Fourteen magnets of alternating polarity turn round a motor's stator, and this ring holds them from outside and closes their magnetic circuit. Distances run forward from the fixed base's rim, which the ring must not touch. The magnets reach from 0.6 to 16.6 mm, with their outer faces at 12.97 mm radius; each is 4.3 mm wide at its inner face and gives about 0.8 T there. At the front, the rotor's cap has a shoulder at 18.2 mm and a knurled spigot of 26.05 mm that reaches back to 15.1 mm and must be gripped. The ring spins at up to 8,400 rpm, flooded with fresh or salt water, inside a limit of 32 mm diameter. Make 1,500 a year.

The magnetic circuit needs iron, so this is mild steel, S235, and not stainless or aluminium. Half of each magnet's flux passes along the wall to each neighbour: 2.1 mm × 0.8 T through 1 mm gives 1.7 T. A much thinner wall would saturate, so 1 mm it is, and the outside comes to 28 mm.

The 26 mm bore leaves 0.03 mm for glue behind the magnets and grips the spigot with 0.05 mm of interference. Both ends of the bore have 0.3 mm lead-ins, for the spigot at one end and the magnets at the other.

At 17.9 mm long, the ring seats on the cap's shoulder and stops 0.3 mm short of the fixed rim. It is turned from tube, which wastes little metal. Steel rusts in water, so it is zinc plated inside and out and painted outside.

The part in FreeCAD (millimetres):

```python
"""Rotor can. z runs forward from its rear end, 0.3 mm in front of the fixed base's rim.

BASE_L, CAN_AT and CAP_AT count from the base's rear face, 9.8 mm behind that rim.
"""

import FreeCAD as App
import Part
from FreeCAD import Vector

MOTOR_D = 28
EDGE, LEAD_IN = 0.2, 0.3
BASE_L, RUNNING_GAP = 9.8, 0.3
CAN_AT, CAP_AT = BASE_L + RUNNING_GAP, 28
CAN_BORE = 26
CAN_L = CAP_AT - CAN_AT
CAN_OUTSIDE = [(MOTOR_D / 2 - EDGE, 0), (MOTOR_D / 2, EDGE), (MOTOR_D / 2, CAN_L - EDGE), (MOTOR_D / 2 - EDGE, CAN_L)]
CAN_INSIDE = [(CAN_BORE / 2 + LEAD_IN, CAN_L), (CAN_BORE / 2, CAN_L - LEAD_IN), (CAN_BORE / 2, LEAD_IN), (CAN_BORE / 2 + LEAD_IN, 0)]
profile = CAN_OUTSIDE + CAN_INSIDE

points = [Vector(x, 0, z) for x, z in profile]
section = Part.Face(Part.makePolygon(points + points[:1]))
piece = section.revolve(Vector(0, 0, 0), Vector(0, 0, 1), 360)

result = piece
Part.show(result)
```
